Design the mount for a safety brake at the lower end of a vertical ball screw. Seen from the screw's axis, the flat face of an aluminium slide stands 36 mm behind; it is 15 mm thick, with two 5.5 mm holes 16 mm to each side of the axis and 5 mm above the brake's mounting face, reached from its back. The brake is 56 mm in diameter, hangs below its mounting face, weighs 0.44 kg and is fixed by three M3 screws on a 48 mm circle. It holds 1.3 N m. The screw's end, 10 mm thick, runs down into it. A bearing block begins 16 mm above the mounting face, and a cable carrier moves 39 mm in front of the axis. We need 60 a year.

A flat shelf does this job, so I cut it from 10 mm 6061 plate. That leaves 6 mm under the bearing block and is thick enough to tap the rear edge.

The shelf is 56 mm wide, like the brake, and runs from the slide's face to 28 mm in front of the axis, 11 mm short of the cable carrier. Its front corners are rounded to 8 mm.

Two M5 threads in the rear edge, 14 mm deep and 32 mm apart, take screws from behind the slide. When the brake holds 1.3 N m, one of them is pulled with 1.3 / 0.032 = 41 N, which is little. Three M3 threads match the brake, and a 22 mm hole lets the screw's end pass with 6 mm all round. All holes are drilled in a jig.

The part in CadQuery (millimetres):

```python
"""Brake plate."""

import cadquery as cq

LIFT_X = -68
SLIDE_Y = -296
SLIDE_T = 15
SCREW_X = LIFT_X - 20
SCREW_Y = -245
BRAKE_Z = 1808
BRAKE_D = 56

BRAKE_PLATE_SCREWS = [(SCREW_X + x, BRAKE_Z + 5) for x in (-16, 16)]

back, half = SLIDE_Y + SLIDE_T - SCREW_Y, BRAKE_D / 2

plate = (
    cq.Workplane("XY")
    .polyline([(-half, back), (half, back), (half, half), (-half, half)])
    .close()
    .extrude(10)
    .edges("|Z and >Y")
    .fillet(8)
    .faces(">Z")
    .workplane(origin=(0, 0, 0))
    .hole(22)
    .faces(">Z")
    .workplane(origin=(0, 0, 0))
    .polarArray((BRAKE_D - 8) / 2, 30, 360, 3)
    .hole(3)
)

screw_holes = (
    cq.Workplane("XZ", origin=(0, back, 0))
    .pushPoints([(x - SCREW_X, 5) for x, _ in BRAKE_PLATE_SCREWS])
    .circle(5 / 2)
    .extrude(-14)
)

result = plate.cut(screw_holes)
```
